A toy tank's hand-turned turret has a 39 mm spigot that passes down through a collar in the deck, 45.4 mm across outside; this part goes under the deck, keeps the turret from lifting out and limits its turn to about 160° each way. It is screwed to the spigot's end face, which lies 0.2 mm below the collar's lower face, into two pilots for 2.6 mm screws 15 mm ahead of and behind the axis. Astern, a deck rib 6.4 mm wide, between 22 and 26 mm from the axis, ends 0.3 mm above the collar's lower face. Four leads of 1.2 mm pass on the axis through a soft 6 mm grommet, which must not drop out. Someone may push the gun with 20 N at 112 mm, or lift the loaded tank, 25 N, by it. 50,000 a year.

Three jobs fit on one flat disc: holding down, stopping the turn and keeping the grommet in. It is ABS, 51.6 mm across and 3 mm thick, and a plain two-part mould makes it.

The disc reaches 6 mm past the collar's bore all round, so a lift is shared by the whole edge. As the spigot ends 0.2 mm from the collar's face, the screws clamp on the spigot and the turret still turns freely.

A lug stands 2.5 mm up at the front edge, just outside the collar. It spans 24° and the deck's rib about 16°, so they meet after 180 − 12 − 8 = 160°. A push of 20 N at 112 mm puts 2.2 N m on it, or 91 N at 24.5 mm. Over the lug's foot of 2.4 × 10 mm that is under 4 MPa.

The centre hole is 4.8 mm. It covers the grommet's edge by 0.6 mm yet clears the four leads, and a 2 mm chamfer below spares them as they twist.

CAD program (OpenSCAD, mm):

```openscad
// Turret ring. It holds the turret down and the grommet up, and its lug meets a rib of the deck at both ends of the turn.
//
// z runs up from the disc's lower face, so the spigot's end face lies at z = 3; the bow points to -y.

$fn = 180;

BIG_CLEAR = 2.9;
LUG_ARC = 24;
RING_T = 3;
RING_SCREWS = [[0, -15], [0, 15]];
GROMMET_HOLE = 6;
eps = 0.1;

// The chamfer of a hole of diameter d that runs up from its mouth at z = 0.
module lead_in(d, size) {
    translate([0, 0, -eps])
        cylinder(h = size + 2 * eps, r1 = d / 2 + size + eps, r2 = d / 2 - eps);
}

module disc() {
    difference() {
        linear_extrude(RING_T)
            difference() {
                circle(25.8);
                circle(GROMMET_HOLE / 2 - 0.6);
                for (p = RING_SCREWS)
                    translate(p) circle(BIG_CLEAR / 2);
            }
        lead_in(GROMMET_HOLE - 1.2, 2);
    }
}

module lug() {
    rotate([0, 0, -90 - LUG_ARC / 2])
        rotate_extrude(angle = LUG_ARC)
            translate([23.3, RING_T - eps])
                square([25.7 - 23.3, 2.5 + eps]);
}

union() {
    disc();
    lug();
}
```
